Rear frame section of a servo motor, for the rear bearing and resolver. Datum: joint with the main housing, lengths rearward; angles from horizontal, seen from the rear.
- Housing: bore 46 mm, O-ring cord 1.5 mm; M3 x 16 on a 55 mm circle at ±33° and ±147°.
- Bearing 22 x 7 mm from -5.5 mm, sliding; wave spring fills 1.6 mm behind it. Loads 64 N radial, 62 N axial.
- An 11 mm spacer on the shaft passes through.
- Resolver: flange 37 x 5 mm from 6 mm, body 33 mm to 22 mm, turned to set it; three M3 x 6 with 8 mm washers on a 43 mm circle from 50°.
- Cover at 28.5 mm: M3 on a 63 mm circle, diagonals; foam squeezed to 1 mm.
- Signal connector on top at 14.5 mm: 16 mm opening, M2.5 on a 28 mm circle.
- Earth screw M3, 18.3 mm out at 30°, front end.
- 3 mm lead sleeve, 17.5 mm above the axis.
- Outline 55 mm square, corners 73 mm, R2. Hosed down; 1,500 yearly.

Bearing and resolver need concentric seats on opposite sides of one wall. I turn both sides of a slice of 6061-T6 bar, then mill and drill the rest.

The bearing seat is 22.02 mm, so the ring slides under the spring. A 1.4 mm wall takes the spring's 62 N; its 16 mm hole clears the spacer by 2.5 mm a side.

The resolver turns in a 37.02 mm seat. Its flange stands 0.25 mm out, so the washers still bear on it when a flange is thin or its seat deep. Behind it a 45 mm room holds the leads.

A recess 57 mm across and 1 mm deep takes the foam. It leaves four corner pads, so the cover screws down on metal and the squeeze is set. The screw counterbores leave the foam a land of only 1.8 mm, which a water test must prove.

A curved pocket 8 mm deep lightens the hub, and stops short of the earth screw and the lead hole.

The part in build123d (millimetres):

```python
"""Rear housing.

z = 0 is the joint with the main housing; z runs rearward and y up. Constants ending in _X count from the motor's front flange face, 91 mm ahead of that joint.
"""

from math import cos, radians, sin, tan
from build123d import *

SIZE = 55
CORNER_D, BLEND_R = 73, 2
SHIELD_T = 11
HOUSING_L = 80
REAR_L = 28.5
GASKET_GAP = 1
GASKET_ROOM_D = 57  # the gasket's recess leaves four corner pads, on which the cover is screwed down
REAR_X = SHIELD_T + HOUSING_L
EDGE = 0.3  # broken edges
LEAD_IN = 0.5  # mouths of seats and ends of shafts
MOUNT_PCD = 63
TIE_PCD, TIE_ANGLE = 55, 33  # the screws into the main housing
CLEAR_M3, COUNTERBORE_D = 3.4, 5.8
PITCH = {2.5: 0.45, 3: 0.5}
TAP_DRILL = {2.5: 2.05, 3: 2.5}
DRILL_POINT = 140
REAR_BEARING = (8, 22, 7)  # 608, free to slide
REAR_BEARING_X = 85.5
SLIDE_FIT = 0.02
SPIGOT_PLAY = 0.04
POCKET_DEPTH = 8  # a curved pocket lightens the wall round the bearing
REAR_POCKETS = dict(r=17, width=6, starts=(120,), arc=230)
WAVE_GAP = 1.6
GROOVE_W = 2
GLAND = 1.15
SPIGOT_RING_Z = 2.6  # from the joint to the middle of the O-ring's groove
REAR_BORE = 46
RESOLVER_D = 37
RESOLVER_BODY_D = 33
RESOLVER_FLANGE = 5
RESOLVER_X = 97
SPACER_X = REAR_BEARING_X + REAR_BEARING[2]
REAR_SPIGOT_L = REAR_X - REAR_BEARING_X
WALL_BORE, ROOM_D, RESOLVER_CLEAR = 16, 45, 1.5
CLAMP_PCD, CLAMP_ANGLE, CLAMP_ROOM_D = 43, 50, 8.5
CLAMP_GAP = 0.25  # the resolver's flange stands this far out of its seat, so that a thin flange in a deep seat is still clamped
CLAMP_Z = RESOLVER_X + RESOLVER_FLANGE - CLAMP_GAP - REAR_X  # floor of the resolver's room
LEAD_HOLE_D, LEAD_HOLE_R, LEAD_SLOT_W, LEAD_SLOT_END, LEAD_SLOT_Z = 4, 17.5, 7, 18.8, 3  # way of the thermistor's leads
REAR_SEAT_Z = 9  # floor of the counterbores
EARTH_R = 18.3
EARTH_ANGLE = 30
COVER_THREAD = 7.5
CLAMP_THREAD = 5.5
EARTH_THREAD = 6
SOCKET_THREAD = 4.6
SIGNAL_X = 105.5
SOCKET_PCD = 28
OPENING_D, OPENING_FLOOR = 16, 20


def polar(r, angle):
    return r * cos(radians(angle)), r * sin(radians(angle))


def circle_of(pcd, count, start=0):
    return [polar(pcd / 2, start + 360 / count * k) for k in range(count)]


MOUNT_HOLES = circle_of(MOUNT_PCD, 4, 45)
REAR_TIES = circle_of(TIE_PCD, 2, TIE_ANGLE) + circle_of(TIE_PCD, 2, -TIE_ANGLE)  # all toward the sides, clear of the connector
CLAMPS = circle_of(CLAMP_PCD, 3, CLAMP_ANGLE)
EARTH = polar(EARTH_R, EARTH_ANGLE)
SOCKET_HOLES = circle_of(SOCKET_PCD, 4, 45)


def half_section(points):
    """A section of (radius, z) points, to revolve about z."""
    with BuildSketch(Plane.XZ) as section:
        Polygon(*points, align=None)
    return section.sketch


def outline(inset=0, corner_d=CORNER_D, blend=BLEND_R):
    """The frame's square with its corners turned off and blended."""
    with BuildSketch() as square:
        Rectangle(SIZE - 2 * inset, SIZE - 2 * inset)
        Circle(corner_d / 2 - inset, mode=Mode.INTERSECT)
        if blend:
            fillet(square.vertices(), blend)
    return square.sketch


def rims(part, *levels):
    """The outer edges of the largest flat face at each of those heights."""
    return [edge for z in levels for edge in part.faces().filter_by_position(Axis.Z, z, z).sort_by(SortBy.AREA)[-1].outer_wire().edges()]


def pockets(r, width, starts, arc):
    """Curved slots about the axis."""
    middles = [CenterArc((0, 0), r, start, arc) for start in starts]
    with BuildSketch() as sketch:
        for middle in middles:
            SlotArc(middle, width)
    return sketch.sketch


def drilled_depth(d, thread):
    return round(thread + 1.5 * PITCH[d] + 0.1, 1)


def point_length(d):
    return d / 2 / tan(radians(DRILL_POINT / 2))


def tapped_hole(d, thread):
    """A blind tapped hole from z = 0 downward, with the drilled run-out and the drill's point."""
    core, depth = TAP_DRILL[d] / 2, drilled_depth(d, thread)
    with BuildPart() as hole:
        revolve(half_section([(0, 0), (d / 2, 0), (d / 2, -thread), (core, -thread), (core, -depth), (0, -depth - point_length(2 * core))]), Axis.Z)
    return hole.part


def spigot(bore, face, end):
    """The (radius, z) points of the spigot with its O-ring groove, from the joint's face to the spigot's end."""
    r, way = (bore - SPIGOT_PLAY) / 2, 1 if end > face else -1
    near, far, root = face + way * (SPIGOT_RING_Z - GROOVE_W / 2), face + way * (SPIGOT_RING_Z + GROOVE_W / 2), bore / 2 - GLAND
    return [(r, face), (r, near), (root, near), (root, far), (r, far), (r, end - way * LEAD_IN), (r - LEAD_IN, end)]


def top_plane(z):
    """The frame's top face at z along the piece, with x along the shaft."""
    return Plane((0, SIZE / 2, z), x_dir=(0, 0, 1), z_dir=(0, 1, 0))


REAR_SPIGOT = spigot(REAR_BORE, 0, -REAR_SPIGOT_L)
SEAT_R, SEAT_FLOOR = (REAR_BEARING[1] + SLIDE_FIT) / 2, SPACER_X + WAVE_GAP - REAR_X
RESOLVER_R, RESOLVER_Z = (RESOLVER_D + SLIDE_FIT) / 2, RESOLVER_X - REAR_X
REAR_SEAT = [(SEAT_R + LEAD_IN, -REAR_SPIGOT_L), (SEAT_R, LEAD_IN - REAR_SPIGOT_L), (SEAT_R, SEAT_FLOOR), (WALL_BORE / 2, SEAT_FLOOR)]
GASKET_Z = REAR_L - GASKET_GAP
REAR_ROOM = [
    (GASKET_ROOM_D / 2, REAR_L), (GASKET_ROOM_D / 2, GASKET_Z), (ROOM_D / 2 + EDGE, GASKET_Z), (ROOM_D / 2, GASKET_Z - EDGE),
    (ROOM_D / 2, CLAMP_Z), (RESOLVER_R + EDGE, CLAMP_Z), (RESOLVER_R, CLAMP_Z - EDGE),
    (RESOLVER_R, RESOLVER_Z), (RESOLVER_BODY_D / 2, RESOLVER_Z), (RESOLVER_BODY_D / 2, RESOLVER_Z - RESOLVER_CLEAR), (WALL_BORE / 2, RESOLVER_Z - RESOLVER_CLEAR)]

with BuildPart() as rear:
    revolve(half_section([*REAR_SPIGOT[::-1], (CORNER_D / 2, 0), (CORNER_D / 2, REAR_L), *REAR_ROOM, *REAR_SEAT[::-1]]), Axis.Z)
    extrude(outline(), SIZE, both=True, mode=Mode.INTERSECT)
    chamfer(rims(rear, 0), EDGE)
    with BuildSketch(Plane.XY.offset(-REAR_SPIGOT_L)):
        add(pockets(**REAR_POCKETS))
    extrude(amount=POCKET_DEPTH, dir=(0, 0, 1), mode=Mode.SUBTRACT)
    with BuildSketch(Plane.XY.offset(CLAMP_Z)):  # room for the resolver's clamps
        with Locations(*CLAMPS):
            Circle(CLAMP_ROOM_D / 2)
    extrude(amount=REAR_L, mode=Mode.SUBTRACT)
    with BuildSketch(Plane.XY.offset(LEAD_SLOT_Z)):
        SlotCenterPoint((0, (LEAD_HOLE_R + LEAD_SLOT_END) / 2), (0, LEAD_SLOT_END), LEAD_SLOT_W)
    extrude(amount=CLAMP_Z, mode=Mode.SUBTRACT)
    with Locations((0, LEAD_HOLE_R, 0)):
        Hole(LEAD_HOLE_D / 2)
    with Locations(*[(x, y, CLAMP_Z) for x, y in CLAMPS]):
        add(tapped_hole(3, CLAMP_THREAD), mode=Mode.SUBTRACT)
    with Locations(Plane.XY.offset(REAR_L)):
        with Locations(*REAR_TIES):
            CounterBoreHole(CLEAR_M3 / 2, COUNTERBORE_D / 2, REAR_L - REAR_SEAT_Z)
        with Locations(*MOUNT_HOLES):
            add(tapped_hole(3, COVER_THREAD), mode=Mode.SUBTRACT)
    with Locations(Location((*EARTH, -REAR_SPIGOT_L), (180, 0, 0))):
        add(tapped_hole(3, EARTH_THREAD), mode=Mode.SUBTRACT)
    with Locations(top_plane(SIGNAL_X - REAR_X)):
        Hole(OPENING_D / 2, SIZE / 2 - OPENING_FLOOR)
        with Locations(*SOCKET_HOLES):
            add(tapped_hole(2.5, SOCKET_THREAD), mode=Mode.SUBTRACT)

result = rear.part
```
